- Carries the thrust of an air piston to the lever of a toggle clamp.
- Datum: axis of the eye x = 0, x toward the piston (mm).
- Eye: turns on a 4 mm pin, between link cheeks 4.2 apart. Their ends have a radius of 3.2 and swing to within 71° of the rod.
- Guide: a bronze bush of 8.0 bore and a rubber lip seal.
- Piston: front face at x = 71.8, bore 5.5 with a 0.3 × 45° chamfer at that face, web 6 thick. An M5 nut 4.7 high clamps it, in a pocket that ends 12.4 behind the front face.
- An O-ring, 4 × 1, must stop air passing between rod and piston.
- Load: 314 N push, 265 N pull.
- Dust and oil mist on the exposed length.
- 6,000 a year.

The seal and bush need a hard, smooth surface that doesn't rust. Ground, hard-chromed C45 bar is bought with that surface, so only the ends are machined. At 7.94 mm it has 0.06 mm of play in the bush.

At the piston end a 5.45 mm pilot centres the piston and an M5 stud takes the nut. Tightened to 2.5 N·m, the nut pulls with about 2,500 N. On the 16.6 mm² of shoulder that touches the piston this is 150 MPa. The stud is 12 mm long: web and nut use 10.7 mm, and the end stays inside the pocket. A groove in the pilot holds the O-ring.

The other end is milled to a tongue 3.8 mm thick, which leaves 0.2 mm beside each cheek. Its flats run 6.5 mm past the eye before they curve out, clear of the swinging link. The 4.1 mm eye is reamed in a jig. Around it the end is rounded.

The model, in CadQuery:

```python
"""Rod. From the eye along x: a tongue between the link's cheeks, the running length, the piston's pilot and the stud for its nut."""

from math import acos, atan2, cos, degrees, dist, radians, sin
import cadquery as cq

LEVER_PIVOT = (10, 14.5)
ARM_PIVOT = (19.5, 25.5)
TRUNNION = (62, 23.5)
LEVER_CENTRES = 24
LINK_CENTRES = 13
ARM_CRANK = 9
ARM_OPEN = 75.5  # degrees from +x; the locked arm lies level, toward -x
PIN_HOLE = 4.1
STROKE = 25
ROD_D = 8
ROD_BAR = 7.938  # 5/16 inch rod, bought ground and hard chromed: 0.06 of play in its bush
FRONT_CAP_L = 12.4
COLLAR_L = 1.4
SPIGOT_L = 7.5
BUMPER_T = 2
BUMPER_SEAT = 1
RUNNING_PLAY = 0.05
LEAD_IN = 0.3
PISTON_L = 12.4
PISTON_BORE = 5.5
STUD_D = 5
STUD_L = 12
STUD_RELIEF_D = 3.8
STUD_RELIEF_W = 1.5
PILOT_L, SHOULDER_EDGE = 4.7, 0.15
STUD_GROOVE = (1.6, 1.5, 4)  # start from the shoulder, width, diameter
TONGUE_W, TONGUE_FLAT, TONGUE_RUNOUT_R = 3.8, 6.5, 2.3


def polar(start, length, angle):
    return start[0] + length * cos(radians(angle)), start[1] + length * sin(radians(angle))


def heading(a, b):
    return degrees(atan2(b[1] - a[1], b[0] - a[0]))


def knee(a, from_a, b, from_b, side):
    """The point at these distances from a and b, left (1) or right (-1) of the line from a to b."""
    span = dist(a, b)
    return polar(a, from_a, heading(a, b) + side * degrees(acos((from_a**2 + span**2 - from_b**2) / (2 * from_a * span))))


LINK_PIN = polar(ARM_PIVOT, ARM_CRANK, ARM_OPEN)
ROD_PIN = knee(LEVER_PIVOT, LEVER_CENTRES, LINK_PIN, LINK_CENTRES, -1)
BARREL_X = FRONT_CAP_L / 2 + COLLAR_L
BARREL_L = STROKE + PISTON_L + 2 * (SPIGOT_L + BUMPER_T - BUMPER_SEAT)
PISTON_X = BARREL_X + BARREL_L - SPIGOT_L - (BUMPER_T - BUMPER_SEAT) - PISTON_L
ROD_L = dist(ROD_PIN, TRUNNION) + PISTON_X  # from the eye to the piston's shoulder
PILOT_D = PISTON_BORE - RUNNING_PLAY


def half_section(points):
    """Half the section of a turned piece, from (place along the axis, diameter)."""
    return cq.Workplane("XY").polyline([(x, d / 2) for x, d in points]).close()


pilot_end, end = ROD_L + PILOT_L, ROD_L + STUD_L
rod = half_section([(-ROD_D / 2, 0), (-ROD_D / 2, ROD_BAR), (ROD_L - SHOULDER_EDGE, ROD_BAR), (ROD_L, ROD_BAR - 2 * SHOULDER_EDGE), (ROD_L, PILOT_D),
                    (pilot_end, PILOT_D), (pilot_end, STUD_D), (end - 2 * LEAD_IN, STUD_D), (end, STUD_D - 4 * LEAD_IN), (end, 0)]).revolve(360, (0, 0, 0), (1, 0, 0))
for start, width, d in (STUD_GROOVE, (PILOT_L, STUD_RELIEF_W, STUD_RELIEF_D)):
    x = ROD_L + start
    rod = rod.cut(half_section([(x, d), (x, ROD_D), (x + width, ROD_D), (x + width, d)]).revolve(360, (0, 0, 0), (1, 0, 0)))

for side in (-1, 1):
    cheek = (
        cq.Workplane("XY")
        .box(2 * (TONGUE_FLAT + TONGUE_RUNOUT_R), ROD_D, 2 * ROD_D)
        .edges("|Z")
        .fillet(TONGUE_RUNOUT_R)
        .translate((0, side * (TONGUE_W + ROD_D) / 2, 0))
    )
    rod = rod.cut(cheek)

eye_end = (
    cq.Workplane("XZ")
    .center(-ROD_D / 2, 0)
    .rect(ROD_D, 2 * ROD_D)
    .extrude(ROD_D, both=True)
    .cut(cq.Workplane("XZ").circle(ROD_D / 2).extrude(ROD_D, both=True))
)
pin_hole = cq.Workplane("XZ").circle(PIN_HOLE / 2).extrude(ROD_D, both=True)
rod = rod.cut(eye_end).cut(pin_hole)

result = rod
```
